Cameras under a hood read the crop by lamp light, and daylight comes in below the hood's front and rear walls. Close that gap with something that does no harm when it brushes a plant.

It hangs on a flat steel wall between two end plates 1,920 mm apart. Five M5 screws, 450 apart with one in the middle, sit 348 above the soil. A steel strip, 1,890 long and 30 high, centred on the screws, clamps it to the wall. Plants up to 150 tall pass beneath. The machine moves at 5 km/h in sun, mud and washing water. There are two on each machine, so 80 a year.

It must block light yet give way, which points to a plain rubber sheet. EPDM stands sun, ozone and water for years. At 4 mm it is heavy enough to hang straight at 5 km/h and still folds back over a clod.

The sheet is 1,890 wide, which leaves 15 at each end, so it doesn't rub on the end plates. It hangs 160 below the screws and so ends 188 above the soil: 38 over the tallest plant, though some daylight still comes in under it. Above the screws it goes up 16, just past the clamping strip's edge, so the strip bears on rubber over its whole height.

The five holes are 7 for M5 screws, because rubber stretches while it is being hung. The strip spreads the clamping, so the holes carry almost nothing. The outline is cut flat on the laser with corners of 5; at 80 a year a cutting die isn't needed.

The part in build123d (millimetres):

```python
"""Skirt. z = 0 is the line of the screws, 348 above the soil."""

from math import radians, tan
from build123d import *

CHEEK_X = 960
SKIRT_SCREWS_X = range(-900, 901, 450)
SKIRT_T = 4


def outline(*corners):
    """A face through corners (u, v) or (u, v, radius)."""
    points, edges, ends = [Vector(*c[:2]) for c in corners], [], []
    for k, corner in enumerate(corners):
        here = points[k]
        back, ahead = (points[k - 1] - here).normalized(), (points[(k + 1) % len(points)] - here).normalized()
        reach = corner[2] / tan(radians(back.get_angle(ahead) / 2)) if len(corner) > 2 else 0
        ends.append((here + back * reach, here + ahead * reach, -back))
    for k, (start, end, heading) in enumerate(ends):
        if (start - ends[k - 1][1]).length > 1e-6:
            edges.append(Edge.make_line(ends[k - 1][1], start))
        if (end - start).length > 1e-6:
            edges.append(Edge.make_tangent_arc(start, heading, end))
    face = Face(Wire(edges))
    return face if face.normal_at().Z > 0 else -face


def both_sides(*corners):
    """An outline that is symmetric about u = 0, from its right half."""
    return outline(*corners, *[(-c[0], *c[1:]) for c in corners[::-1] if c[0]])


def holes(d, *points):
    with Locations(*points):
        Circle(d / 2, mode=Mode.SUBTRACT)


with BuildPart() as skirt:
    with BuildSketch(Plane.XZ):
        add(both_sides((CHEEK_X - 15, -160, 5), (CHEEK_X - 15, 16, 5)))
        holes(7, *[(x, 0) for x in SKIRT_SCREWS_X])
    extrude(amount=SKIRT_T)

result = skirt.part
```
